Two 40 x 68 x 15 mm ball bearings share one 68 mm bore in an aluminium housing and carry a robot's turning column. Your part keeps their outer rings 24 mm apart. It stands still; a steel sleeve 48 mm across and 24 ±0.02 mm long turns inside it, between the inner rings.

A cap with four M4 screws clamps the outer rings and this part together, with about 10 kN at most. Each bearing has at least 0.09 mm of end play. Any difference between the two lengths takes some of it, and it must not be used up. The unit works indoors and warms by up to 20 K. It must slide in by hand. 150 a year.

What matters here is length: any difference from the inner sleeve comes out of the bearings' end play. I hold 24 ±0.02 mm, the same as the sleeve, so the two differ by 0.04 mm at worst, less than half of the 0.09 mm. Facing on a lathe reaches that, and grinding is not needed.

Shims make sure that the cap clamps. The housing's bore is 54 mm deep, just the length of two bearings and this part. Each bearing may be 0.12 mm narrower than 15 mm, so without shims the stack could end 0.26 mm below the rim and stay loose. Before assembly, the fitter measures stack and bore and lays shim rings, 62 x 67.9 mm, on the bore's shoulder until the stack will stand 0.05 to 0.1 mm proud. With the bore at 54 mm that takes 0.05 to 0.35 mm of shims, in steps of 0.05 mm.

Turned from 6061-T6 tube, it matches the housing's expansion. Against the steel sleeve it grows only 24 mm x 11 x 10⁻⁶ x 20 K = 0.005 mm.

The outside is 67.9 mm, a sliding fit in the bore. The inside is 62 mm, so it bears on the outer rings only and stays 7 mm clear of the sleeve. With 0.4 mm chamfers at both ends the faces keep about 440 mm², but the rings' rounded corners, up to 1.5 mm, leave only about 220 mm² of that in contact. There 10 kN gives 45 MPa, and 6061-T6 yields at about 270 MPa.

CAD program (CadQuery, mm):

```python
"""Bearing spacer."""

import cadquery as cq

LEAD_IN = 0.4
B6008 = (40, 68, 15)
HOUSING_L = 90
HOUSING_INSIDE = [(76, 0, 30), (62, 30, 36), (B6008[1], 36, HOUSING_L)]
BEARING_SPAN = HOUSING_L - HOUSING_INSIDE[2][1]
SPACER_L = BEARING_SPAN - 2 * B6008[2]  # shims on the bore's shoulder make up for narrow bearings
SPACER_OUTSIDE, SPACER_INSIDE = 67.9, 62

spacer = (
    cq.Workplane("XY")
    .circle(SPACER_OUTSIDE / 2)
    .circle(SPACER_INSIDE / 2)
    .extrude(SPACER_L)
    .edges("%CIRCLE")
    .chamfer(LEAD_IN)
)

result = spacer
```
